- Job: the long bottom member of a welded cabinet frame, 960 x 680 mm outside. One lies at the front, one at the rear.
- Ends: meets side members 40 mm wide and 25 high at square corners.
- Inner face: two cross members of the same section butt on, 186 mm left and 122 mm right of the middle at the front.
- Below: castor pads, 106 x 86 mm, centred 58 mm from each end and 46 mm in from the outer face.
- Above: a 3 mm stainless floor plate.
- Door pivots: an M6 screw through the floor, 10 mm in from the outer face. Seen from outside, it is 70 mm right of the middle at the front and 442 mm right at the rear.
- Load: 1.4 kN spread between the castors, 844 mm apart.
- Wet with glue and solvent at times. 120 a year.

The sill has to carry the cabinet between its castors and give each door pivot a thread. I use 40 x 25 x 3 mm tube in 304, which welds to the stainless floor and needs no paint.

The spread load gives 1,400 N x 844 mm / 8 = 148 N m, or about 65 MPa at the pivot hole. That is under a third of the proof stress, without counting the floor.

Both ends are sawn at 45 degrees, 960 mm long outside and 880 inside. The mitres close the tube at the corners, so no open end collects glue.

The upper wall has both pivot holes, for M6, at 70 and 442 mm. One sill then serves front and rear, and the floor covers the hole not used. The thread is cut after welding, through floor and wall together: 6 mm of M6, in line whatever the welding has moved.

CAD program (CadQuery, mm):

```python
"""Long sill."""

import cadquery as cq

WIDTH = 960
SILL_W = 40
SILL_H = 25
SILL_WALL = 3
OPEN_X = 294
DOOR_T = 20
PIVOT_X = 256


def box_tube(length, w, h, wall):
    outer = cq.Workplane("YZ").rect(w, h).extrude(length / 2, both=True).edges("|X").fillet(1.5 * wall)
    inner = (
        cq.Workplane("YZ")
        .rect(w - 2 * wall, h - 2 * wall)
        .extrude(length / 2, both=True)
        .edges("|X")
        .fillet(0.5 * wall)
    )
    return outer.cut(inner)


def mitred_sill(length):
    mitre = (
        cq.Workplane("XY")
        .polyline(
            [
                (-length / 2, -SILL_W / 2),
                (length / 2, -SILL_W / 2),
                (length / 2 - SILL_W, SILL_W / 2),
                (-length / 2 + SILL_W, SILL_W / 2),
            ]
        )
        .close()
        .extrude(SILL_H, both=True)
    )
    return box_tube(length, SILL_W, SILL_H, SILL_WALL).intersect(mitre)


pivots = [(x, (DOOR_T - SILL_W) / 2) for x in (OPEN_X + PIVOT_X - WIDTH / 2, WIDTH / 2 - OPEN_X + PIVOT_X)]
pivot_holes = (
    cq.Workplane("XY", origin=(0, 0, SILL_H / 2))
    .pushPoints(pivots)
    .circle(6 / 2)
    .extrude(-SILL_WALL)
)

result = mitred_sill(WIDTH).cut(pivot_holes)
```
